Welding current runs through a brass block that is mounted on the steel cradle of a positioner, and none of it may reach the cradle, or it would pass through the bearings. This part separates the two. The block's mounting face is 36 mm wide and 65 mm high. Two M5 screws pass through from the cradle into the block; both are 13 mm to one side of the face's centreline, 9 and 31 mm above its lower edge, and are already insulated where they cross the cradle. The welder's open-circuit voltage is up to 113 V. The block gets warm, and grinding dust and spatter settle nearby. The screws' clamping force passes through the part. Plan for 200 a year.

The part has to insulate, stay stiff under two screws and tolerate heat. Phenolic laminate does all three; a soft thermoplastic would creep and let the screws slacken.

It is a flat plate of 4.76 mm stock, 46 × 75 mm, so it backs the whole face of the block and stands 5 mm past it on every side. I mill the outline with the sheet taped down, which needs no clamps on such a small piece. Two 5.5 mm holes clear the M5 screws.

For 113 V, 4.76 mm of solid laminate is ample. The weak point is the edge: if the plate ended flush with the block, the path over its surface would also be only 4.76 mm, and conductive dust could bridge it. Wiping alone is not enough where grinding dust and spatter settle. The 5 mm margin lengthens the path from the block to 5 + 4.76 = 9.76 mm, and there is room for it round the block. Dust can still build up on it, so it needs wiping when the contact is serviced.

CAD program (CadQuery, mm):

```python
"""Earth insulator."""

import cadquery as cq

FLAT = 4.76
CLEAR = {3: 3.4, 4: 4.5, 5: 5.5, 6: 6.6, 8: 9, 10: 11}
HOLDER_Y = 36
HOLDER_H = 65
MARGIN = 5  # past the block on every side, to lengthen the path over the edge
HOLDER_Z = 526
HOLDER_SCREWS = [(13, 535), (13, 557)]

HOLDER_HOLES = [(y, z - HOLDER_Z) for y, z in HOLDER_SCREWS]

# y = 0 is the block's lower edge
result = (
    cq.Workplane("XY")
    .center(0, HOLDER_H / 2)
    .rect(HOLDER_Y + 2 * MARGIN, HOLDER_H + 2 * MARGIN)
    .extrude(FLAT)
    .faces(">Z")
    .workplane(origin=(0, 0, FLAT))
    .pushPoints(HOLDER_HOLES)
    .hole(CLEAR[5])
)
```
